Four plug-in contacts sit on copper straps in an insulator. When the unit is pushed onto a busway, they are thrust back with roughly 110 N each. This part holds the straps down from behind. 2,000 a year; 600 V between straps; indoors.

Datum: the insulator's centre, (a, y) in mm.
- It lies flat on the backs of the straps, which are 20 wide. In the order of the contacts below, the first crosses under it toward +a, centred on y -45.5, and the third toward -a, centred on y 3.5. The second runs from its contact toward -y, and shifts from a 6 to a 0 at y -94.5; the fourth runs from its contact straight toward +y.
- Screws of 4.8 mm enter posts at (±51, 73.5), (±51, -20) and (±51, -73.5).
- Behind the straps, a spring foot and a bolt head stand at (18, -24.5), (6, -73.5), (-6, 24.5) and (-18, 73.5). Each foot takes 32 x 18.
- Insulating ribs pass through at y -59.5, -10.5 and 38.5. They are 3.2 thick and 83 long, and at both ends turn back 16 toward -y.
- The shop's laser chars the edges of plastic board, and char conducts.

The part touches four straps with up to 600 V between them, so it must insulate over its surface and still be stiff. I use 3 mm glass-polyester board, GPO-3, and rout it: a laser would leave carbon along the edges between phases. A mould would make nothing that a flat board lacks.

The board is 117 x 204 mm, which covers all six screws, and their holes are 5.5 mm. The middle pair at y -20 shortens the span between the end screws, where the thrust would otherwise bend the board most.

Three windows, 87 x 26.5 mm, each take one spring foot together with the rib beside it, since the rib's returned ends leave no useful board between the two. The fourth contact has no rib beside it, so its window is only 38 x 20 mm. The bars of board left between the windows press on the two straps that cross at y -45.5 and 3.5. The other two are held by the strips, 18.5 mm wide, that are left at the board's ends.

The part in build123d (millimetres):

```python
"""Stab clamp."""

from build123d import *

PLATE = 3
CLEAR5 = 5.5
O = Location()
OUTLET_Y = 197
STAB_PITCH = 49
STAB_STEP = 12
NOSE = (87, 180)
STABS = [(k * STAB_STEP, OUTLET_Y + n * STAB_PITCH) for k, n in ((1.5, -0.5), (0.5, -1.5), (-0.5, 0.5), (-1.5, 1.5))]  # A, B, C, N
STRAP_RIBS = [k * STAB_PITCH - 10.5 for k in (-1, 0, 1)]
CLAMP_POSTS = [(a, y) for y in (1.5 * STAB_PITCH, -1.5 * STAB_PITCH, -20) for a in (-51, 51)]


def rect(x0, y0, x1, y1, r=0):
    return [(x0, y0, r), (x1, y0, r), (x1, y1, r), (x0, y1, r)]


def sized(points, d):
    return [(x, y, d) for x, y in points]


def pad(place, amount, outline, holes=(), taper=0, mode=Mode.ADD):
    """Extrudes an outline of (x, y) or (x, y, corner radius), with holes (x, y, d)."""
    with BuildSketch() as sketch:
        Polygon(*[p[:2] for p in outline], align=None)
        for x, y, r in (p for p in outline if any(p[2:])):
            fillet(sketch.vertices().sort_by_distance((x, y, 0))[0], r)
        for x, y, d in holes:
            with Locations((x, y)):
                Circle(d / 2, mode=Mode.SUBTRACT)
    extrude(place * sketch.face(), amount, dir=Plane(place).z_dir, taper=taper, mode=mode)


def cut(place, amount, outline, taper=0):
    pad(place, amount, outline, taper=taper, mode=Mode.SUBTRACT)


w, l = NOSE[0] / 2, NOSE[1] / 2 + 12
with BuildPart() as p:
    pad(O, PLATE, rect(-w - 15, -l, w + 15, l, 6), sized(CLAMP_POSTS, CLEAR5))
    for y in STRAP_RIBS:  # each window takes a stab's spring and the rib beside it
        cut(Pos(0, y), PLATE, rect(-w, -24, w, 2.5, 3))
    cut(Pos(STABS[3][0], STABS[3][1] - OUTLET_Y), PLATE, rect(-19, -10, 19, 10, 3))

result = p.part
```
